Inside a robot's base, three thick lines are clamped under a plastic bar before they bend up into the hollow first axis, which turns ±165° and tugs at them. The bar is 20 mm wide and 12 mm thick. From the middle of its length, the lines cross it at −54, −11 and +35 mm and are 22, 22 and 20 mm thick. To point at the axis, the first slants 20° and the last 15°, both toward the middle line, which runs square across the bar. Screw heads near the bar's ends leave 83 mm free to each side of the middle, and there are 28 mm of height under the bar. The clamp must hold the lines without cutting their sheaths. 120 a year.

Three grooves at three angles in one small block would need awkward milling or a mould, and 120 a year pays for neither. Sintered PA12 gives them directly, with round floors for the sheaths. Their surface is slightly grainy, which helps the grip.

The block is 145 mm long, 20 mm wide like the bar, and 26 mm high, so it stays inside the 28 mm. Each groove is 0.4 mm wider than its line but 0.8 mm shallower than the line is thick. Screwed down until it meets the bar, the saddle squeezes every line by the same 0.8 mm and can squeeze it no further. The screws still want a light hand, since their threads are in the plastic bar and can strip. Under the lines 4.8 to 6.8 mm of nylon remain.

Left sharp, the grooves' edges at both sides of the block, down to 70° where a groove slants, could cut the sheath of a line that is tugged there. They are therefore rounded to a radius of 2 mm, all along the floor and walls of each groove. Right at the side faces this leaves 2.8 mm of nylon under the deepest grooves. The bar's two long lower edges need the same radius, since a tug from the axis above pulls the lines up against them. This is asked of the bar's designer; until it is done, those edges can still cut a sheath. With both rounded, 16 of the 20 mm stay at full squeeze.

Four M4 screws stand at −74, −32, 12 and 58 mm, one on each side of every line. Their heads sink in 8 mm holes down to lugs 8 mm thick, so short screws do and nothing stands out below.

The model, in build123d:

```python
"""Line saddle. Presses lines on the bar, whose face is z = 0: the thick ones from below, each aimed at the tube, or the thin ones from above."""

from build123d import *

CLEAR = {3: 3.4, 4: 4.5, 5: 5.5, 6: 6.6, 8: 9, 10: 11, 12: 13.5, 16: 17.5}  # clearance holes
CLAMP_SQUEEZE = 0.8
HARNESS_D, WELD_CABLE_D, HOSE_PACK_D = 22, 22, 20  # the welding cable is 120 mm2; the hose pack holds two water tubes of 8, a gas tube of 6 and the feeder's cable of 7
LINE_BAR = (20, 196, 12)
LINE_BAR_X = -103
THICK_LINES = ((WELD_CABLE_D, -54, (11, -12)), (HARNESS_D, -11, (-11.5, -11)), (HOSE_PACK_D, 35, (1, 8)))
THIN_LINES = ((9, 8, (-17, 10)), (6, 19, (-10, 20)), (9, 39, (18, 10)), (6, 28, (10, 21)))
THICK_SCREWS, THIN_SCREWS, SADDLE_LUG, THIN_SQUEEZE = (-74, -32, 12, 58), (-4, 51), 8, 0.4
MOUTH_R = 2  # rounds the thick lines' grooves where they leave the block, so that no sheath is cut; the bar's long lower edges need the same
CUT, UP = Mode.SUBTRACT, (Align.CENTER, Align.CENTER, Align.MIN)
CENTRE = ((0, 0),)


def rod(d, z0, z1, at=CENTRE, mode=Mode.ADD, plane=Plane.XY):
    with Locations(*[plane.location * Pos(x, y, min(z0, z1)) for x, y in at]):
        Cylinder(d / 2, abs(z1 - z0), align=UP, mode=mode)


def slab(w, l, r, z0, z1, at=(0, 0), mode=Mode.ADD, plane=Plane.XY, taper=0):
    """A plate with rounded corners."""
    with BuildSketch(plane.offset(z0), mode=Mode.PRIVATE) as sketch:
        with Locations(at):
            RectangleRounded(w, l, r) if r else Rectangle(w, l)
    extrude(sketch.sketch, amount=z1 - z0, dir=plane.z_dir, taper=taper, mode=mode)


def aim(lane, place):
    """The way from a lane on the bar to a place in the tube."""
    return (Vector(*place) - Vector(LINE_BAR_X, lane)).normalized()


thick = True

lines, screws, squeeze, sense = (THICK_LINES, THICK_SCREWS, CLAMP_SQUEEZE, -1) if thick else (THIN_LINES, THIN_SCREWS, THIN_SQUEEZE, 1)
top = sense * (lines[0][0] + 4)
with BuildPart() as saddle:
    slab(LINE_BAR[0], screws[-1] - screws[0] + 13, 3, *sorted((0, top)), (0, (screws[0] + screws[-1]) / 2))
    for d, lane, place in lines:
        way = aim(lane, place) if thick else Vector(1, 0, 0)
        with BuildSketch(Plane((0, lane, 0), (-way.Y, way.X, 0), way).offset(-LINE_BAR[0]), mode=Mode.PRIVATE) as groove:
            SlotOverall(2 * (d - squeeze), d + 0.4, rotation=90)  # the floor is one half round
        extrude(groove.sketch, amount=2 * LINE_BAR[0], dir=way, mode=CUT)
    rod(CLEAR[4], 0, top, [(0, y) for y in screws], CUT)
    rod(8, sense * SADDLE_LUG, top, [(0, y) for y in screws], CUT)
    if thick:  # the grooves' edges on both side faces, which lie between the outer screws
        fillet(saddle.edges().filter_by(lambda e: abs(abs(e.center().X) - LINE_BAR[0] / 2) < 0.01 and screws[0] < e.center().Y < screws[-1] and top + 1 < e.center().Z < -1), MOUTH_R)

result = saddle.part
```
